On a paste dispensing table, flat moulds are pushed by one corner, at 45 degrees, into two fences. This part holds the air cylinder that pushes, at the front left of the table.

- Table: a grid of M6 threads at 30 mm pitch, 11.5 mm deep. The part should hold on a single screw and be shifted along the push direction by at least 18 mm to suit other moulds.
- Cylinder: body 18.3 mm across and 61 mm long, with an M10 × 1 nose 8 mm long in front. Its axis lies 11 mm above the table and to the left of the screw, looking along the push.
- Thrust: 126 N at the highest air pressure.
- Idle dispensing tips pass 27 mm above the table; stay below 25 mm, screw head included.
- Paste drips on it and is wiped off.
- 200 a year.

Height is the tight dimension. An 18.3 mm cylinder centred 11 mm up fits in a block 22 mm high with a 19 mm bore, leaving 1.5 mm above and below. The M6 button head sits in a recess 2 mm deep and tops out at about 23 mm.

The cylinder can't share its line with the screw, so it lies 17.5 mm to one side. The bore runs in from the back and stops at an 8 mm front wall, threaded M10 × 1 for the nose. That wall alone takes the thrust.

The slot is 28 × 6.6 mm and gives 21.4 mm of shift. The offset makes a twist of 126 × 17.5 = 2.2 N m, which friction under the tightened block has to hold. With about 4 kN in the screw, acting some 8 mm out, it resists nearly 5 N m.

It is milled from a 6061 block, 68 × 38 mm; one a machine doesn't justify a casting.

The part in OpenSCAD (millimetres):

```openscad
// Left clamp.

$fn = 96;
eps = 0.01;

NOSE_L = 8;
CLAMP_AIR_NOSE = 10;
CLAMP_BLOCK = [68, 38, 22];
CLAMP_BORE_Y = 17.5;
CLAMP_AXIS_Z = 11;
CLAMP_SLOT = [28, 6.6];
CLAMP_RECESS = [12.5, 2];  // width, depth

CLAMP_NOSE = CLAMP_BLOCK[0] / 2 - NOSE_L;
CLAMP_BORE = 19;
RECESS_L = CLAMP_SLOT[0] + CLAMP_RECESS[0] - CLAMP_SLOT[1];
side = 1;

length = CLAMP_BLOCK[0];
width = CLAMP_BLOCK[1];
height = CLAMP_BLOCK[2];
y = side * CLAMP_BORE_Y;

module rounded(size, r) {
    offset(r = r)
        square([size[0] - 2 * r, size[1] - 2 * r], center = true);
}

module window(size, r, start, end) {
    translate([0, 0, start])
        linear_extrude(height = end - start)
            rounded(size, r);
}

// Cylinder along x, on the axis of the bore.
module bore(d, start, end) {
    translate([start, y, CLAMP_AXIS_Z])
        rotate([0, 90, 0])
            cylinder(d = d, h = end - start);
}

difference() {
    translate([-length / 2, side * (width / 2 - 9.5) - width / 2, 0])
        cube(CLAMP_BLOCK);

    window(CLAMP_SLOT, 3.2, -eps, height + eps);
    window([RECESS_L, CLAMP_RECESS[0]], 6.1, height - CLAMP_RECESS[1], height + eps);

    bore(CLAMP_BORE, -length / 2 - eps, CLAMP_NOSE);
    bore(CLAMP_AIR_NOSE, CLAMP_NOSE - eps, length / 2 + eps);  // M10 x 1
}
```
